Seat for the rear bearing of a servo motor, which must slide lengthwise as the shaft warms. Distances are from the rear face of an aluminium housing.
- Housing: bore 74 through a 15 mm wall; four M5 threads, circle 92, from 15°.
- Four more M5 screws, same circle from 60°, pass through to a brake inside (50 N m).
- Bearing 30x62x16: from 7.5 inside the face to 8.5 outside. Radial load 400 N.
- Behind it a wave washer, 61.6 x 52.3, 2.8 high as fitted, 120 N.
- A coupling 25 across and a circlip 39 across turn behind the bearing.
- An encoder housing with a 116 bore, 16 deep, slides over from behind; it must be guided before its shaft enters the coupling, over the last 8 mm. Its bore's mouth is widened to 121.2, 1.55 deep, for an O-ring 116 x 2 that lies round this part on the housing's face.
- 400 a year, warm, dry.

The bearing's ring slides in this seat for years. Cut straight into the aluminium, a 62 bore would open by 11e-6 x 62 x 50 = 0.034 mm more than the ring at 50 K of warming, and would wear. So the seat is a separate piece in C45.

It is turned from bar, with spigot, register and seat in one chucking, so bearing and encoder share an axis. The seat is 62.02, a sliding fit, and starts 12 mm inside the housing, which leads the bearing in. A floor 3.7 thick carries the wave washer; its 44 bore clears circlip and coupling.

The flange is 115.93 across and 15 long. The encoder's bore is on it for over 4 mm before the coupling is met. Eight counterbores sink the screws' heads and washers below its end, and leave 7 mm under them.

The part in build123d (millimetres):

```python
"""Bearing holder. It is drawn with z = 0 on the housing's rear face and +z into the housing; REAR_FACE and the REAR_BEARING stations count from the motor's front flange face."""

import math
from build123d import *

REAR_FACE = -314
PLAY = 0.07  # off the diameter of a spigot
CLEAR = {2.5: 3.1, 3: 3.4, 4: 4.5, 5: 5.5, 6: 6.6}
COUNTERBORE = {3: 6, 5: 9.5, 6: 11}
BRAKE_MOUNT_ANGLE = 60
REAR_BEARING = (30, 62, 16)  # 6206
REAR_BEARING_AT = -306.5  # it leaves room for a puller between it and the brake
REAR_BEARING_BACK = REAR_BEARING_AT - REAR_BEARING[2]
WAVE_H = 2.8
HOLDER_D, HOLDER_L, HOLDER_FLANGE_D, HOLDER_T, HOLDER_BORE, HOLDER_CIRCLE, HOLDER_SEAT = 74, 12, 116, 15, 44, 92, -7  # its flange guides the encoder before the coupling is met
FLOATING_SEAT = REAR_BEARING[1] + 0.02  # G6: the bearing slides as the shaft warms
HOLDER_FLOOR = REAR_BEARING_BACK - WAVE_H - REAR_FACE
HOLDER_OUTSIDE = [(HOLDER_D - PLAY, HOLDER_L, 1), (HOLDER_D - PLAY, 0), (HOLDER_FLANGE_D - PLAY, 0, 0.3), (HOLDER_FLANGE_D - PLAY, -HOLDER_T, 1)]
HOLDER_INSIDE = [(FLOATING_SEAT, HOLDER_L, 1), (FLOATING_SEAT, HOLDER_FLOOR), (HOLDER_BORE, HOLDER_FLOOR, 0.5), (HOLDER_BORE, -HOLDER_T, 0.5)]


def polar(r, angle):
    return r * math.cos(math.radians(angle)), r * math.sin(math.radians(angle))


def circle_of(d, count, start=0):
    return [polar(d / 2, start + 360 * k / count) for k in range(count)]


def chamfered(rows):
    """The corners (diameter, z) of a closed turned profile, with its chamfers cut."""
    out = []
    for before, row, after in zip([rows[-1], *rows], rows, [*rows[1:], rows[0]]):
        if len(row) == 2:
            out.append(row)
            continue
        for other in (before, after):
            dr, dz = (other[0] - row[0]) / 2, other[1] - row[1]
            out.append((row[0] + 2 * row[2] * dr / math.hypot(dr, dz), row[1] + row[2] * dz / math.hypot(dr, dz)))
    return out


def profile(rows, rounds=()):
    """Half section for a revolve about z; rounds: (diameter, z, radius) of corners that are filleted."""
    with BuildSketch(Plane.XZ) as section:
        with BuildLine():
            Polyline(*[(d / 2, z) for d, z in chamfered(rows)], close=True)
        make_face()
        for d, z, radius in rounds:
            fillet(section.vertices().sort_by_distance((d / 2, z, 0))[0], radius)
    return section.sketch


def facing(origin, way):
    return Plane(origin, z_dir=way).location


HOLDER_SCREWS = circle_of(HOLDER_CIRCLE, 4, 15)
BRAKE_MOUNTS = circle_of(HOLDER_CIRCLE, 4, BRAKE_MOUNT_ANGLE)

with BuildPart() as holder:
    revolve(profile(HOLDER_OUTSIDE + HOLDER_INSIDE[::-1]), Axis.Z)
    with Locations(*[facing((x, y, -HOLDER_T), (0, 0, -1)) for x, y in HOLDER_SCREWS + BRAKE_MOUNTS]):
        CounterBoreHole(CLEAR[5] / 2, COUNTERBORE[5] / 2, HOLDER_T + HOLDER_SEAT)

result = holder.part
```
